Each side of a household station has an opening 30 x 51 mm with 5 mm corners in a flat wall 3 mm thick, and this dark pane closes it. Taking the wall's inner face at the opening's centre as datum, another wall stands as little as 2 mm behind it. The pane goes in from inside, carries no load but a push with a finger, and must not be able to come out forwards. With one on the left and one on the right, 200,000 are needed a year.

Only 2 mm is free behind the wall, so the flange is 1.2 mm thick. It measures 38 x 59 mm and overlaps the opening by 4 mm all round, which gives room for glue and stops the pane from being pulled out. The raised front is 29.7 x 50.7 mm, 0.15 mm a side inside the opening, and 2 mm high; its face therefore lies 1 mm back from the outside, where it is less easily scratched.

A hollow of 26 x 47 mm from behind leaves the pane 1.8 mm thick and its edge about the same, so a glossy face doesn't sink over a thick middle. Dark polycarbonate takes a knock without cracking. The shape is symmetrical, so one moulding fits both sides.

CAD program (FreeCAD, mm):

```python
"""Side window. Its flange lies on z = 0, against the inside of the shell."""

import FreeCAD as App
import Part
from FreeCAD import Vector


def plate(wide, long, r, z0, z1):
    box = Part.makeBox(wide, long, z1 - z0, Vector(-wide / 2, -long / 2, z0))
    corners = [e for e in box.Edges if abs(e.Vertexes[0].Z - e.Vertexes[1].Z) > 0.01]
    return box.makeFillet(r, corners)


SIDE_WINDOW = (92, 122, 39, 90)  # y0, y1, z0, z1

y0, y1, z0, z1 = SIDE_WINDOW
flange = plate(y1 - y0 + 8, z1 - z0 + 8, 7, -1.2, 0)
pane = plate(y1 - y0 - 0.3, z1 - z0 - 0.3, 4.85, 0, 2)
pocket = plate(y1 - y0 - 4, z1 - z0 - 4, 3, -2, 0.2)

result = flange.fuse(pane).cut(pocket).removeSplitter()
Part.show(result)
```
